Please design the piece that keeps a loose drive coupling on the end of a pump's rotor, mainly while the pump is handled and fitted. It carries no torque.

From the end face of the rotor's tang, on the axis, a hole goes in: 6.4 mm wide for the first 9 mm, then 6.0 mm to a depth of 18 mm. The tang is hardened; the steel round the narrower hole is not. The coupling lies round the tang and ends 0.5 mm short of that face. Its slot is 12.3 mm wide and 21.2 mm long. Two dogs rise from it past the face, 18 mm apart on their inner sides. The camshaft's end lies 3.1 mm beyond the face. The surroundings are oily, up to 150 °C, and turn at up to 2,500 rpm. We use 300,000 a year.

A press-in pin with a flat head does this in one stroke. The head is 15 mm across: it overlaps the coupling's 12.3 mm slot by 1.35 mm on each side and still clears the dogs by 1.5 mm. At 2 mm thick it stays 1.1 mm off the camshaft.

The 6 mm shank is 17 mm long. It passes free through the tang and grips over the last 8 mm or so, less a 1 mm lead-in, in the soft steel. The end stops 1 mm short of the full hole depth, so it never bottoms before the head seats. The small cone under the head is only 0.1 mm in width and height: at 6.22 mm wide it goes into the 6.4 mm hole, and the head seats flat. A 0.3 mm cone would be 6.62 mm wide at the face and land on the hole's hardened edge 0.11 mm early.

I head it cold from C10C wire in two blows; the head uses about 12.5 mm of wire, which is modest upsetting. A knurl gives the grip without a reamed hole. It stands 0.1 mm over the 6.0 mm hole, so 6.1 mm across, and still passes free through the 6.4 mm one. The model shows the shank plain, at 6.02 mm.

The model, in OpenSCAD:

```openscad
// Coupling pin.

$fn = 96;

pin_d = 6;
pin_grip = 0.02;
pin_l = 17;
pin_head_d = 15;
pin_head_t = 2;

module pin_profile() {
    r = (pin_d + pin_grip) / 2;
    head = pin_head_d / 2;
    // The small cone under the head goes into the tang's 6.4 mm hole
    polygon([
        [0, -pin_head_t],
        [head - 0.5, -pin_head_t],
        [head, 0.5 - pin_head_t],
        [head, -0.2],
        [head - 0.2, 0],
        [r + 0.1, 0],
        [r, 0.1],
        [r, pin_l - 1],
        [r - 0.4, pin_l],
        [0, pin_l]
    ]);
}

// Flat head on a shank that is drawn plain, without its knurl
module pin() {
    rotate_extrude() pin_profile();
}

pin();
```
